At the head of a truck's lifting mast, a chain sheave turns on a fixed shaft. It needs a plain bearing.

- Sheave: bored 50 mm, 48 mm wide; the chain runs at 105 mm radius.
- Shaft: 39.85 mm, hardened and ground. A grease hole opens at the sheave's middle.
- Steel lugs stand on both sides, their faces 26 mm from the sheave's middle. The sheave must not rub on them.
- The chain pulls with 8 kN on each side, so 16 kN on the bearing.
- Motion: 1,015 mm of chain in about 20 s, up and down, many times a shift.
- Hot, dusty air above a ladle; greased by hand.
- Two in each truck, 40 a year.

Sixteen kilonewtons at a crawl suits greased bronze: the bore slides at 50/105 × 20, about 10 mm/s. I turn the bush from cast phosphor bronze tube in one chucking, so that bore and outside run true.

It is 50 mm long, 1 mm proud of the sheave at each end. Bronze therefore meets the lugs before the sheave's steel does, with 1 mm free on either side. Without its chamfers the bore carries 16,000 / (40 × 48) = 8.3 MPa.

The outside is 50.08 mm, a press fit in the sheave. The bore is 40 mm and closes a little when pressed.

There is no grease groove. The sheave makes one and a half turns in each lift, so the bore wipes grease round from the hole in the shaft.

CAD program (CadQuery, mm):

```python
"""Sheave bush."""

import cadquery as cq

LEAD_IN = 1
BUSH_PRESS = 0.08
SHEAVE_W = 50
SHEAVE_SHAFT = 40
SHEAVE_BORE = 50

w, r = SHEAVE_W / 2, SHEAVE_SHAFT / 2
half = [(r, w - LEAD_IN), (r + LEAD_IN, w), (SHEAVE_BORE / 2 - 0.5, w), ((SHEAVE_BORE + BUSH_PRESS) / 2, w - LEAD_IN)]
bush = (
    cq.Workplane("XZ")
    .polyline(half + [(x, -z) for x, z in half[::-1]])
    .close()
    .revolve(360, (0, 0, 0), (0, 1, 0))
)

result = bush
```
